Fingers must not reach the belt's nips on a travelling motor carriage. Design the guard in front of the pulleys.

Datum: the drive shaft's axis, x along the travel, z up; y = 0 is the end face of two M4 posts at x ±38, z 9, and y runs back toward the motor's mounting plate. That plate spans x ±88 and y 45 to 57.7, up to z 32. Turning parts come as near as y 4.8. A frame profile closes the side at x 90. The carriage's top lies at z −46.3 and a box floor at z 33.7. The side toward −x is open.

Two 3 mm sensor leads cross the front at x 64 and 70, z 17. Expect a hand leaning on it, and oil mist. 300 a year.

Profile, carriage, box floor and mounting plate already close four sides, so the guard needs only a front and one flank. One bend in 1.9 mm DC01 makes both. It is laser-cut, tumbled so that no edge cuts a hand, and powder-coated.

The front runs from x −89 to 89, 1 mm short of the profile. The flank turns back along the mounting plate's edge, 1 mm away, and ends flush with its rear face. From z −45.3 to 31 the hood stands 1 mm above the carriage and 2.7 mm below the box, so it touches nothing that could rattle.

The leads pass through a notch 4 mm wide at x 67, open at the top, so that they can be laid in once the hood is fitted. They lie in it one above the other, each led 3 mm aside. Left at x 64 and 70 they span 9 mm, and would take a notch of 11 mm. That is narrower than a 12 mm test finger, but that finger tests for live parts, not for nips. Behind a slot of 10 to 12 mm ISO 13857 wants 100 mm, and the drive pulley's nip lies only some 40 mm from the notch: a thin finger could reach it. A slot of 4 mm needs only 2 mm, and the turning parts keep 4.8. The mounting plate's notch for the same leads must be as narrow, or a finger can reach the nip from behind: its designer is asked for 4 mm at x 67 too. Two 4.5 mm holes meet the posts.

The part in OpenSCAD (millimetres):

```openscad
// Pulley hood. About the drive's axis, from its inner face; it keeps fingers from the belt's nips.

$fn = 96;

SHEET = 1.9;
PLATE_13 = 12.7;
BEND_R = 2;
CLEAR_4 = 4.5;
BEAM_TOP = 462;
FRAME_W = 320;
PROFILE_W = 40;
RAIL_TOP = 30;
FRAME_X = 65;  // middle of the carriage and of the crosswise frame
CARRIAGE_Z = BEAM_TOP + RAIL_TOP;
FRAME_Z = CARRIAGE_Z + PLATE_13;
DRIVE_X = 95;
DRIVE_Z = 551;
WINDOW_L = 178;
MOUNT_TOP = 583;
// over the pulleys; a notch in hood and mount passes two leads, one above the other, and keeps fingers out
HOOD_RISE = 45;
HOOD_POSTS = [for (x = [-38, 38]) [x, 9]];
HOOD_NOTCH = [4, 559];
NEAR_FACE = FRAME_X + FRAME_W / 2;
SMALL_GROMMET = [162, 50];

low = FRAME_Z + 1 - DRIVE_Z;
top = MOUNT_TOP - 1 - DRIVE_Z;
eps = 0.01;

function arc(center, r, from, to, steps = 24) =
    [for (i = [0 : steps])
        let (a = from + (to - from) * i / steps)
        center + r * [cos(a), sin(a)]];

// The section of the bent sheet.
module folded() {
    right = NEAR_FACE - PROFILE_W - 1 - DRIVE_X;
    left = -WINDOW_L / 2;
    rise = HOOD_RISE + PLATE_13;
    bend = [left + BEND_R, BEND_R];

    polygon(concat(
        [[right, -SHEET], [right, 0]],
        arc(bend, BEND_R, 270, 180),
        [[left, rise], [left - SHEET, rise]],
        arc(bend, BEND_R + SHEET, 180, 270)
    ));
}

// Cuts an XZ profile through the front sheet.
module through_front() {
    translate([0, eps, 0])
        rotate([90, 0, 0])
            linear_extrude(SHEET + 2 * eps)
                children();
}

module lead_notch() {
    width = HOOD_NOTCH[0];
    reach = MOUNT_TOP - HOOD_NOTCH[1] - width / 2;
    translate([SMALL_GROMMET[0] - DRIVE_X, MOUNT_TOP - DRIVE_Z])
        hull()
            for (z = [-reach, reach])
                translate([0, z])
                    circle(d = width);
}

difference() {
    translate([0, 0, low])
        linear_extrude(top - low)
            folded();

    through_front() {
        lead_notch();
        for (p = HOOD_POSTS)
            translate(p)
                circle(d = CLEAR_4);
    }
}
```
